In an elliptical trainer, this upright props the bearer that carries the console mast, standing on the frame's beam. Heights are from the floor: the beam's flat top, 100 mm wide, is at 65 mm, the underside of the 40 mm wide bearer is at 545 mm, and two plastic housing halves screw on from left and right with M5 screws at 195 and 390 mm, their inner seats lying 21 mm either side of the centre plane. Pulling on the handles loads the post with up to 1,700 N up or down and 670 N fore and aft, indoors, and 2,000 are needed a year.

The post is a strut with some bending, and it also has to offer screw seats on both flanks. I use S235 square tube, 40 x 40 x 3, sawn to 480 mm and welded at both ends; it matches the bearer's width. If it took all 670 N of side load alone, held at both ends, it would see 670 x 240 / 4,760 = 34 MPa. The 1,700 N adds about 4 MPa.

A 40 mm tube puts its flanks at 20 mm from the centre plane. The flat head of a rivet nut adds 1 mm, which meets the housing's seats at 21 mm. A 3 mm wall would give an M5 screw fewer than four turns of thread, so 7 mm holes go through both walls at 195 and 390 mm and take a rivet nut on each side. Drilling straight through keeps each pair in line. The post is powder coated with the frame.

The model, in CadQuery:

```python
"""Front post."""

import cadquery as cq

SQUARE = (40, 40, 3)
DECK = 65
FRONT_POST_X = -200
BEARER_TOP = 585
RIVET_HOLE = 7
FRAME_SCREWS = [(0, 130), (FRONT_POST_X, 195), (FRONT_POST_X, 390)]


def cross_hole(d, *points, length=400):
    return (
        cq.Workplane("XZ")
        .pushPoints(points)
        .circle(d / 2)
        .extrude(length / 2, both=True)
    )


def box_tube(plane, section, start, end):
    w, h, wall = section
    base = cq.Workplane(plane).workplane(offset=start)
    outer = base.rect(w, h).extrude(end - start).edges("|Z").fillet(wall + 2)
    bore = (
        base.rect(w - 2 * wall, h - 2 * wall)
        .extrude(end - start)
        .edges("|Z")
        .fillet(2)
    )
    return outer.cut(bore)


post = box_tube("XY", SQUARE, DECK, BEARER_TOP - SQUARE[1])
result = post.cut(cross_hole(RIVET_HOLE, *[(0, z) for _, z in FRAME_SCREWS[1:]]))
```
